- Screens the space into which a carriage runs, so that spilled samples and moving parts stay away from the wiring and control board behind.
- Datum: centre line, deck surface (z = 0), and y = 0 at the middle of two uprights, y to the rear.
- Uprights: outer faces 146 mm apart, M4 threads at z = 14 and 44.
- The carriage's load comes back to y = 93.5 and up to z = 49. Its wheels reach 60.5 mm to each side.
- Control board behind, on six M3 standoffs: x = -66, 25 and 66 at z = 11, and x = -66, -22 and 66 at z = 53. With standoffs, plugs and leads it needs 36.5 mm of depth ahead of the housing's wall at y = 142. The board's lower edge lies at z = 7.
- A bundle of four leads is tied to the right side at y = 53, z = 45.
- A switch lead 2.5 mm thick leaves along the deck at x = 53.5.
- Volume: 200 a year.

This is a screen with a board on its back, so bent sheet does it: 1.5 mm DC01, laser cut as one blank, with both sides folded forward. Black powder coating protects it from splashes.

The sides lie against the uprights' outer faces, 146 mm apart inside, and are held by two M4 screws each. The back wall stands at y = 103, which leaves 9.5 mm behind the carriage's load and 37.5 mm for the board. The liner is 58 mm high and starts 1 mm above the deck, so its top is 10 mm above the highest plate. That 1 mm gap can let a film of liquid through, but the board's lower edge lies 6 mm above the liner's.

The back wall has six holes of 3.4 mm for the standoffs and a notch 6 mm wide and 5.5 mm high for the switch's lead. Two 4 mm holes, 15 mm apart in the right side, take a cable tie round the bundle.

The part in CadQuery (millimetres):

```python
"""Liner. Its origin lies on the centre line, at the back wall's front face and the lower edge: y = 103 and z = 1 from the brief's datum.

Constants that end in _Y and _Z count from the housing's front face and from the bench, 68 below the deck's surface.
"""

import cadquery as cq

WIDTH = 178
SIDES = (-1, 1)
DECK_Z = 68
CLEARANCE = {3: 3.4, 4: 4.5, 5: 5.5}
SENSOR_W = 6.4
TRAVEL = 178
FLAG_W = 8
FLAG_T = 1
FLAG_X = 59.5
FLAG_Y = 102
FLAG_OVERLAP = 2  # how far a flag stands past its switch's beam at the end of travel
CARRIAGE_SENSOR = (FLAG_X - FLAG_T / 2, FLAG_Y + TRAVEL + FLAG_W / 2 - FLAG_OVERLAP)
ROD_X = 68
UPRIGHT_Y = 217
UPRIGHT_T = 10
LINER_SCREW_HEIGHTS = (14, 44)
SHEET_T, BEND_R = 1.5, 1.5
LINER_W, LINER_FRONT, LINER_REAR, LINER_H, LINER_GAP = 2 * ROD_X + UPRIGHT_T, 209, 320, 58, 1
LINER_Z = DECK_Z + LINER_GAP
TIE_Y, TIE_Z, TIE_HOLE, TIE_PITCH, LINER_NOTCH = 270, 113, 4, 15, (6, 5.5)
BOARD_Z = 100
BOARD_HOLES = [(s * 21, y) for s, middle in zip(SIDES, (25, -22)) for y in (-66, middle, 66)]  # the middle pair stiffens it under the plugs, and lets it go in one way only

STANDOFFS = [(y, BOARD_Z + x) for x, y in BOARD_HOLES]  # across, and above the bench
SENSOR_LEAD = (5.5, -SENSOR_W / 2, 3.5)  # where the lead leaves a switch
LINER_NOTCH_X = CARRIAGE_SENSOR[0] - SENSOR_LEAD[0]

t, back = SHEET_T, LINER_REAR - LINER_FRONT


def block(width, depth, radius):
    """A block from the liner's front edge, with its two rear corners rounded."""
    return (
        cq.Workplane("XY", origin=(0, -back, 0))
        .box(width, depth, LINER_H, centered=(True, False, False))
        .edges("|Z and >Y")
        .fillet(radius)
    )


liner = block(LINER_W + 2 * t, back + t, BEND_R + t).cut(block(LINER_W, back, BEND_R))

screws = (
    cq.Workplane("YZ")
    .pushPoints([(UPRIGHT_Y - LINER_REAR, z - LINER_GAP) for z in LINER_SCREW_HEIGHTS])
    .circle(CLEARANCE[4] / 2)
    .extrude(WIDTH / 2, both=True)
)
# a tie holds the leads to this side
ties = (
    cq.Workplane("YZ")
    .pushPoints([(TIE_Y - LINER_REAR, TIE_Z + s * TIE_PITCH / 2 - LINER_Z) for s in SIDES])
    .circle(TIE_HOLE / 2)
    .extrude(WIDTH)
)
# the control board's screws, and a notch for the lead of the carriage's home switch
board_screws = (
    cq.Workplane("XZ")
    .pushPoints([(x, z - LINER_Z) for x, z in STANDOFFS])
    .circle(CLEARANCE[3] / 2)
    .extrude(-SHEET_T)
)
notch = (
    cq.Workplane("XZ")
    .center(LINER_NOTCH_X, 0)
    .rect(LINER_NOTCH[0], 2 * LINER_NOTCH[1])
    .extrude(-SHEET_T)
    .edges("|Y")
    .fillet(BEND_R)
)

result = liner.cut(screws).cut(ties).cut(board_screws).cut(notch)
```
